Design the axle for a small rope roller. It spans two fixed posts, each 12 mm wide with a 7 mm bore, their middles 44 mm apart, so the outer faces are 56 mm apart. Those faces are about 15 mm square.

The roller turns on the axle between the posts. It is 30.8 mm long and has a 7 mm bronze bush, 8 mm long, at each end. An M5 dome nut, with thread 6 mm deep, closes one side. Tightening it must not pinch the posts or the roller.

The rope can press on the roller's middle with about 320 N. Rain and grit get everywhere. We need 200 a year, and the roller has to be replaceable with hand tools.

The nut must tighten against something other than the posts, so the axle has a shoulder. The shank is 56.3 mm long under the head, 0.3 mm more than the posts' outer faces, and the nut stops on its end. Posts and roller stay free.

The shank is 6.96 mm in diameter, which slides through bores and bushes. Each bush passes on 160 N about 10.5 mm from a post's middle: 1.7 N m on 33 mm³, or 51 MPa. Stainless 304 carries that and doesn't rust under the bushes.

At one end a head of 9.5 × 1.2 mm keeps it in, with a 1.5 mm slot to hold it while the nut turns. At the other, a 3.9 mm neck lets the M5 thread run out before the shoulder. The end stands 5.5 mm past the shoulder, so it doesn't touch the bottom of the nut. All but the slot is turned.

The model, in CadQuery:

```python
"""Roller axle."""

import cadquery as cq

ROLLER_SPAN = 44
BLOCK_W = 12
AXLE_D = 7
AXLE_HEAD_D = 9.5
AXLE_HEAD_T = 1.2
AXLE_SLOT = (6, 1.5, 1)

AXLE_L = ROLLER_SPAN + BLOCK_W + 0.3  # the nut seats on the axle's shoulder, and leaves posts and roller free


def make_roller_axle():
    axle = (
        cq.Workplane("XY", origin=(0, 0, -AXLE_HEAD_T))
        .circle(AXLE_HEAD_D / 2)
        .extrude(AXLE_HEAD_T)
        .faces("<Z")
        .edges()
        .chamfer(0.3)
    )
    axle = axle.faces(">Z").workplane().circle((AXLE_D - 0.04) / 2).extrude(AXLE_L).faces(">Z").edges().chamfer(0.3)
    axle = axle.faces(">Z").workplane().circle(3.9 / 2).extrude(1.3)
    axle = axle.faces(">Z").workplane().circle(5 / 2).extrude(5.5 - 1.3).faces(">Z").edges().chamfer(0.5)
    return axle.faces("<Z").workplane().slot2D(*AXLE_SLOT[:2]).cutBlind(-AXLE_SLOT[2])


result = make_roller_axle()
```
